- A removable cover over the middle of a low towing vehicle; the tow-pin unit hangs from it and comes out with it.
- Datum: the pin's axis, y rearward, z from the supports.
- Supports at z 0: side flanges from x ±126 to ±178, and cross lips from y −235 to −215 and from y 90 to 112. The next cover starts at y 102.5.
- M5 threads in the flanges: x ±164 at y −200 and 80; x ±136 at y −122, −82 and 10.
- Pin unit's top plate, against the underside: M5 threads at x ±37, y −106, −69 and 25.
- The pin is 20 mm and slides through. A loose wiper ring, 28 outside, lies in the top plate and must be kept in.
- Load: 320 N rearward on the pin, 32.5 above the supports.
- Carts pass close above: nothing over z 6.
- Dry, dusty hall; 200 a year.

The whole towing pull goes through this cover: in by six screws from the pin unit, out by ten to the chassis, 32 N each if shared evenly. I make it of 2.5 mm S235 sheet, flat, laser cut and powder coated. It weighs about 2.3 kg, which one person lifts easily with the pin unit under it.

No folds are needed. The side flanges leave 252 mm unsupported, and the pin unit's own plate stiffens the middle of that span.

The sheet is 356 wide, flush with the side flanges, and ends at y 101.5, 1 mm short of the next cover. All sixteen screw holes are 5.5, so the pin unit can settle before it is tightened. Button heads end about 5 above the supports.

The pin's hole is 22. That clears the pin by 1 all round and covers the edge of the 28 mm wiper, so no separate retainer is needed.

The model, in build123d:

```python
"""Front deck. y runs rearward from the vehicle's front end, so the pin's axis is at y 610; x and z are the brief's."""

from build123d import *

WALL = 2.5
CLEAR = {3: 3.4, 4: 4.5, 5: 5.5, 6: 6.6, 8: 9}
HALF = 178
TALL_Y = 375
DECK_JOINT = 712
FRONT_DECK_SCREWS = [(s * x, y) for x, y in ((164, 410), (136, 488), (136, 528), (136, 620), (164, 690)) for s in (-1, 1)]
PIN_Y = 610
PIN_D = 20
PIN_FRAME_SCREWS = [(s * 37, y) for y in (504, 541, 635) for s in (-1, 1)]
UP = (0, 0, 1)
RIGHT = (1, 0, 0)
REAR = (0, 1, 0)
PLANES, WAYS, CUT = {"x": Plane.YZ, "y": Plane.XZ, "z": Plane.XY}, {"x": RIGHT, "y": REAR, "z": UP}, Mode.SUBTRACT


def rect(us, vs, radius=0):
    return [(us[0], vs[0], radius), (us[1], vs[0], radius), (us[1], vs[1], radius), (us[0], vs[1], radius)]


def pm(half, centre=0):
    return centre - half, centre + half


def outline(corners):
    """A sketch through corners (u, v) or (u, v, radius)."""
    with BuildSketch() as s:
        Polygon(*[c[:2] for c in corners], align=None)
        for u, v, radius in (c for c in corners if len(c) > 2 and c[2]):
            fillet(s.vertices().sort_by_distance((u, v, 0))[0], radius)
    return s.sketch


def push(axis, sketch, span, mode=Mode.ADD):
    """Extrudes a sketch over span along an axis. Its u and v are (y, z), (x, z) or (x, y)."""
    extrude(sketch.moved(Location(Vector(WAYS[axis]) * min(span)) * PLANES[axis].location), abs(span[1] - span[0]), dir=WAYS[axis], mode=mode)


def prism(axis, corners, span, mode=Mode.ADD):
    push(axis, outline(corners), span, mode)


def rounds(axis, points, d, span, mode=Mode.ADD):
    with BuildSketch() as s, Locations(*points):
        Circle(d / 2)
    push(axis, s.sketch, span, mode)


def holes(axis, points, d, span):
    rounds(axis, points, d, span, CUT)


with BuildPart() as p:
    prism("z", rect(pm(HALF), (TALL_Y, DECK_JOINT - 0.5), 2), (0, WALL))
    holes("z", FRONT_DECK_SCREWS + PIN_FRAME_SCREWS, CLEAR[5], (0, WALL))
    holes("z", [(0, PIN_Y)], PIN_D + 2, (0, WALL))

result = p.part
```
